A belt-driven shaft moves a router's axis along a rack. Heights are along the shaft from the drive's mounting face, negative toward the rack.

- Rack: hardened, right-hand helix of 19.53°, normal module 1.5, tooth pitch 5 mm along the rack, from -60 to -43. One turn moves 100 mm. A fixed surface at -60 reaches under the gear.
- Two 6204 bearings (20 x 47 x 14, inner ring 28.8 across, corner 1) and a 33 mm spacer fill -37 to 24; an M20 x 1 shaft nut, 6 high, clamps them.
- The gear must pass a 41 mm bore.
- Pulley: 18 mm taper bush ending at 61, key 6 x 6 x 22.
- At a stall: 3.4 kN along the rack, 1.3 kN apart, 1.2 kN axial, 54 N m. Running: 300 rpm.
- Dusty, brush-greased. 450 a year.

At 5 mm pitch, 100 mm a turn means 20 teeth. Their tip diameter is 34.8 mm, which passes the 41 mm bore. A separate gear on a 20 mm shaft would have a thin rim over its keyway, so teeth and shaft are one piece.

The teeth run from -58 to -41: 2 mm clear of the surface below, with 15 mm in mesh. The 26 mm shoulder behind them is smaller than their 28.1 mm root, so the hob runs out freely. It still backs the bearing's inner ring, and its 0.8 mm fillet fits under the ring's 1 mm corner.

The stall forces bend the 20 mm journal most at the middle of the nearer bearing, with about 84 N m, or 106 MPa. With 34 MPa of torsion, that makes some 122 MPa combined, modest for quenched and tempered 42CrMo4.

The shaft is turned and threaded in one set-up. The keyway is milled, the teeth are hobbed and induction hardened against the hard rack, and the journal is ground to 20.01 mm for a light press fit.

The part in build123d (millimetres):

```python
"""Pinion shaft. Pinion, shoulder, journal, thread and pulley seat in one; the teeth are induction hardened."""

import math
from typing import NamedTuple
from build123d import *

Y = Vector(0, 1, 0)


class Axle(NamedTuple):
    """A ball bearing."""

    bore: float
    outside: float
    wide: float
    inner_ring: float
    corner: float


MODULE = 1.5
PINION_TEETH = 20
TOOTH_PITCH = 5
PRESSURE_ANGLE = 20
HELIX = math.acos(math.pi * MODULE / TOOTH_PITCH)
PINION_R = PINION_TEETH * TOOTH_PITCH / (2 * math.pi)
B6204 = Axle(20, 47, 14, 28.8, 1)
KM4 = (20, 26, 32, 6)
PINION_FOOT, PINION_WIDE, PINION_SHOULDER, SHOULDER_FILLET = -58, 17, 26, 0.8  # the teeth are cut on the shaft; the shoulder is under their root, so the hob runs out
BEARING_LOW = -37
PINION_THREAD, THREAD_RELIEF = (23.5, 31), (18.4, 2)  # from, to; across, wide
PULLEY_SEAT = 18
LEAD_IN = 0.5
SEAT_PRESS = 0.01
KEY_LARGE = (6, 22, 3.5)
PULLEY_FOOT = 33
PULLEY_WIDE = 28


def slope(angle):
    return math.tan(math.radians(angle))


def keyway(key, d, z):
    """A closed seat for a key on the -y side of a shaft."""
    with BuildSketch(Plane.XZ.offset(d / 2 - key[2])) as slot:
        with Locations((0, z)):
            SlotOverall(key[1], key[0], rotation=90)
    extrude(slot.sketch, amount=key[0], mode=Mode.SUBTRACT)


TRANSVERSE = math.atan(slope(PRESSURE_ANGLE) / math.cos(HELIX))
PINION_TOP, PINION_TIP, JOURNAL = PINION_FOOT + PINION_WIDE, PINION_R + MODULE, B6204.bore + SEAT_PRESS
PULLEY_KEY_Z, SHAFT_END = PULLEY_FOOT + PULLEY_WIDE / 2, PULLEY_FOOT + PULLEY_WIDE


def pinion_teeth():
    """Left-handed, with a tooth toward +y at their foot."""
    base, root = PINION_R * math.cos(TRANSVERSE), PINION_R - 1.25 * MODULE
    involute = lambda r: math.tan(math.acos(base / r)) - math.acos(base / r)
    half = lambda r: math.degrees(math.pi / (2 * PINION_TEETH) + involute(PINION_R) - involute(max(r, base)))
    radii = [base + (PINION_TIP - base) * k / 4 for k in range(5)]
    edges, step = [], 360 / PINION_TEETH
    for k in range(PINION_TEETH):
        at = lambda r, turned: (Y * r).rotate(Axis.Z, k * step + turned)
        rising, falling = [at(r, -half(r)) for r in radii], [at(r, half(r)) for r in reversed(radii)]
        edges += [Edge.make_line(at(root, -half(root)), rising[0]), Edge.make_spline(rising), Edge.make_line(rising[-1], falling[0]), Edge.make_spline(falling),
                  Edge.make_line(falling[-1], at(root, half(root))), Edge.make_line(at(root, half(root)), at(root, step - half(root)))]
    twist = -math.degrees(PINION_WIDE * math.tan(HELIX) / PINION_R)
    return Solid.extrude_linear_with_rotation(Face(Wire(edges)), (0, 0, 0), (0, 0, PINION_WIDE), twist).moved(Pos(0, 0, PINION_FOOT))


(low, high), relief, c = PINION_THREAD, THREAD_RELIEF[0] / 2, LEAD_IN
journal, thread, hub, shoulder = JOURNAL / 2, KM4[0] / 2, PULLEY_SEAT / 2, PINION_SHOULDER / 2
core = shoulder + 0.9
with BuildPart() as piece:
    with BuildSketch(Plane.XZ) as half:
        Polygon((0, PINION_FOOT), (core, PINION_FOOT), (core, PINION_TOP), (shoulder, PINION_TOP), (shoulder, BEARING_LOW), (journal, BEARING_LOW),
                (journal, low - THREAD_RELIEF[1]), (relief, low - THREAD_RELIEF[1]), (relief, low), (thread, low), (thread, high - c), (thread - c, high), (hub, high),
                (hub, SHAFT_END - c), (hub - c, SHAFT_END), (0, SHAFT_END), align=None)
        fillet([half.vertices().sort_by_distance(p)[0] for p in ((shoulder, PINION_TOP), (journal, BEARING_LOW))], SHOULDER_FILLET)
    revolve(axis=Axis.Z)
    add(pinion_teeth())
    keyway(KEY_LARGE, PULLEY_SEAT, PULLEY_KEY_Z)

result = piece.part
```
